One fork shifts the left and right gearboxes of a crawler at the same moment. It rides on a sliding rail that the crew moves with a screwdriver. Heights are from the rail's axis; lengths run along it from the middle axle.

- Rail: 7.95 mm across, with a flat 5 mm long at 45.5 mm for an M4 set screw from above.
- Two dogs turn 36.5 mm below the rail and 15.5 mm to each side. Each has a groove 3 mm wide, 15 mm across at its bottom and 20 mm outside, with its middle at 45.5 mm.
- The dogs' shafts are put in from the sides.
- Stroke: 6 mm rearward.
- Gears fill the space before 39.1 mm and behind 57.9 mm.
- Ceiling 9.5 mm above the rail.
- If a dog is blocked, the rail may push with 330 N.
- Grease, no water; 200 a year.

The fork rubs on hardened steel dogs, so it is phosphor bronze, milled from plate.

Only its blades must be thin: 2.85 mm, for 0.15 mm of play in the grooves. The spine between them is as deep as the gears allow. They leave 18.8 mm, the stroke takes 6, and a depth of 11 mm keeps 0.9 mm clear at each end. The spine is 8 mm wide, which leaves 1.5 mm to each dog. A push of 330 N acts about 30 mm below the hub: 330 × 30/(8 × 11²/6) = 61 MPa, so a blocked dog won't bend it.

Each blade is cut out to a radius of 7.65 mm and embraces a little less than half of the groove, so the shafts can come in from the sides. The hub grips the rail over the full 11 mm, and the set screw on the rail's flat ties the two together. The dogs keep the fork upright: the bottoms of their grooves lie 0.15 mm from its cut-outs on both sides.

The model, in FreeCAD:

```python
"""Shift fork. A thin blade on each side of a deep spine, which bears a screwdriver's force against a dog that is blocked.

z = 0 lies 100 mm below the rail's axis; y runs rearward from the middle axle.
"""

import FreeCAD as App
import Part
from FreeCAD import Vector

LEAD = 0.3  # lead-in chamfers
AXLE_Z = 63.5
FLOOR = 25
SHAFT_X, SMALL_TEETH, LARGE_TEETH, BOX_MODULE = 15.5, 20, 28, 1
MOTOR_Z = AXLE_Z + BOX_MODULE * (SMALL_TEETH + LARGE_TEETH) / 2
DOG_NECK_D = 15
DOG_GROOVE = 3
DOG_Y = 45.5
RAIL_D = 8
RAIL_Z = 100
FORK_Y = (40, 51)
FORK_SPINE = 8
Y = Vector(0, 1, 0)
Z = Vector(0, 0, 1)


def slab(x, y, z):
    """A block between two x, y and z."""
    return Part.makeBox(abs(x[1] - x[0]), abs(y[1] - y[0]), abs(z[1] - z[0]), Vector(min(x), min(y), min(z)))


blade, hub_r, spine = DOG_GROOVE - 0.15, 6.5, FORK_SPINE / 2
width = FORK_Y[1] - FORK_Y[0]

foot = [(SHAFT_X - 0.5, AXLE_Z - 11), (SHAFT_X - 0.5, AXLE_Z + 11), (spine, AXLE_Z + 15), (spine, RAIL_Z - 6), (hub_r, RAIL_Z - 3), (hub_r, RAIL_Z + 9)]
points = [Vector(x, FORK_Y[0], z) for x, z in foot + [(-x, z) for x, z in foot[::-1]]]
outline = Part.Face(Part.makePolygon(points + points[:1]))
fork = outline.extrude(Y * width)
corners = [e for e in fork.Edges if e.BoundBox.YLength > width / 2 and abs(e.CenterOfMass.x) < spine + 1]
fork = fork.makeFillet(3.3, corners)

cuts = []
for side in (-1, 1):
    cuts.append(Part.makeCylinder(DOG_NECK_D / 2 + 0.15, width, Vector(side * SHAFT_X, FORK_Y[0], AXLE_Z), Y))
fork = fork.cut(cuts)

cuts = []
for side in (-1, 1):
    for y in ((FORK_Y[0], DOG_Y - blade / 2), (DOG_Y + blade / 2, FORK_Y[1])):
        cuts.append(slab((side * spine, side * SHAFT_X), y, (FLOOR, MOTOR_Z)))
fork = fork.cut(cuts).removeSplitter()

fork = fork.cut(Part.makeCylinder(RAIL_D / 2, width, Vector(0, FORK_Y[0], RAIL_Z), Y))
fork = fork.cut(Part.makeCone(RAIL_D / 2, RAIL_D / 2 + LEAD, LEAD, Vector(0, FORK_Y[1] - LEAD, RAIL_Z), Y))
fork = fork.cut(Part.makeCylinder(2, 9, Vector(0, DOG_Y, RAIL_Z), Z))

result = fork.removeSplitter()
Part.show(result)
```
